Where a robot's forearm tube meets its cast elbow, two painted parts of different diameter come together. This piece spaces them and makes a clean edge.

- The elbow ends in a flat shoulder, Ø74, with a Ø66.9 spigot standing out of it.
- The tube, Ø72 outside and 67 in the bore, slides over the same spigot. Its end must stop 4.0 mm from the shoulder.
- A Ø3 dowel that clocks the tube stands 1.05 mm out of the spigot, its centre 6.5 mm from the shoulder. It is pressed in after this piece is on, as the piece can't pass over it.
- The piece has to hide the step between the two diameters and any chipped paint at their edges.
- People handle the arm, so no sharp corners.
- It carries only the push that seats the tube while the glue sets.
- Quantity: 1,500 a year.

With so little load, the work here is spacing and looks. I turn the ring from 6061 and anodise it black, which gives a thin, even finish that hardly builds up on the faces that set the tube's position.

Between its two lips it is 4 mm wide, the distance that the tube has to keep. The 67 mm bore slides over the Ø66.9 spigot, with small chamfers to start it.

The outside is Ø78. That stands 2 mm proud of the elbow's neck and 3 mm proud of the tube, so the ring reads as a deliberate band and hides the step. Both outer corners are rounded to 1.2 mm for the hands that hold the arm there.

A plain ring of Ø76 would hide the step but not chipped paint. Its rounding would end the flat face at Ø73.6, inside the neck's Ø74 edge, and a chip that runs onto the outside of neck or tube would show. So the ring has a lip on each side, bored to Ø75 over the neck and Ø73 over the tube, which leaves 0.5 mm all round for paint and casting. At Ø78 outside, the lip over the neck is 1.5 mm thick and has room for the 1.2 mm rounding.

The lip over the neck is 1.5 mm long, the one over the tube only 0.8 mm, because the dowel is pressed in beside it. The dowel's near side lies 6.5 - 1.5 = 5.0 mm from the shoulder and the lip ends at 4.8 mm, which leaves 0.2 mm. A lip of 1.5 mm would cover 0.5 mm of the dowel's hole. The punch that presses the dowel in may be no thicker than the dowel. A chip that reaches beyond a lip still shows, and has to be touched up before the ring goes on.

The part in build123d (millimetres):

```python
"""Trim ring."""

import math
from build123d import *

EDGE = 0.3
FORE_SPIGOT = 67
TRIM_D, TRIM_W = 78, 4  # width between the lips
NECK_LIP, FORE_LIP = (75, 1.5), (73, 0.8)  # bore and length; the one over the tube ends 0.2 short of the dowel


class Radius(float):
    """Marks a corner of a profile as rounded; a plain number chamfers it."""


def contour(corners):
    """A turned profile's points (r, z, centre of the arc that leads there) from its corners (diameter, z, chamfer or Radius)."""
    spots, points = [Vector(c[0] / 2, c[1]) for c in corners], []
    for k, (corner, at) in enumerate(zip(corners, spots)):
        if len(corner) == 2:
            points.append((at.X, at.Y, None))
            continue
        back, on = (spots[k - 1] - at).normalized(), (spots[(k + 1) % len(spots)] - at).normalized()
        half, cut, centre = math.acos(back.dot(on)) / 2, corner[2], None
        if isinstance(cut, Radius):
            centre = tuple(at + (back + on).normalized() * (cut / math.sin(half)))[:2]
            cut /= math.tan(half)
        points += [(*tuple(at + back * cut)[:2], None), (*tuple(at + on * cut)[:2], centre)]
    return points


def profile(corners):
    """The half section of a turned piece, to be revolved about Z."""
    points = contour(corners)
    with BuildSketch(Plane.XZ) as half:
        with BuildLine():
            for (r0, z0, _), (r1, z1, centre) in zip(points[-1:] + points, points):
                if centre:
                    middle = (Vector(r0 + r1, z0 + z1) / 2 - centre).normalized() * math.dist((r1, z1), centre) + centre
                    ThreePointArc((r0, z0), middle, (r1, z1))
                else:
                    Line((r0, z0), (r1, z1))
        make_face()
    return half.sketch


def trim_ring_profile():
    """From the elbow's shoulder at z = 0, with a lip back over the neck and one on over the tube."""
    (neck, back), (tube, on) = NECK_LIP, FORE_LIP
    return [(FORE_SPIGOT, 0, EDGE), (neck, 0), (neck, -back, 0.2), (TRIM_D, -back, Radius(1.2)),
            (TRIM_D, TRIM_W + on, Radius(1.2)), (tube, TRIM_W + on, 0.2), (tube, TRIM_W), (FORE_SPIGOT, TRIM_W, EDGE)]


corners = trim_ring_profile()

with BuildPart() as piece:
    revolve(profile(corners), Axis.Z)

result = piece.part
```
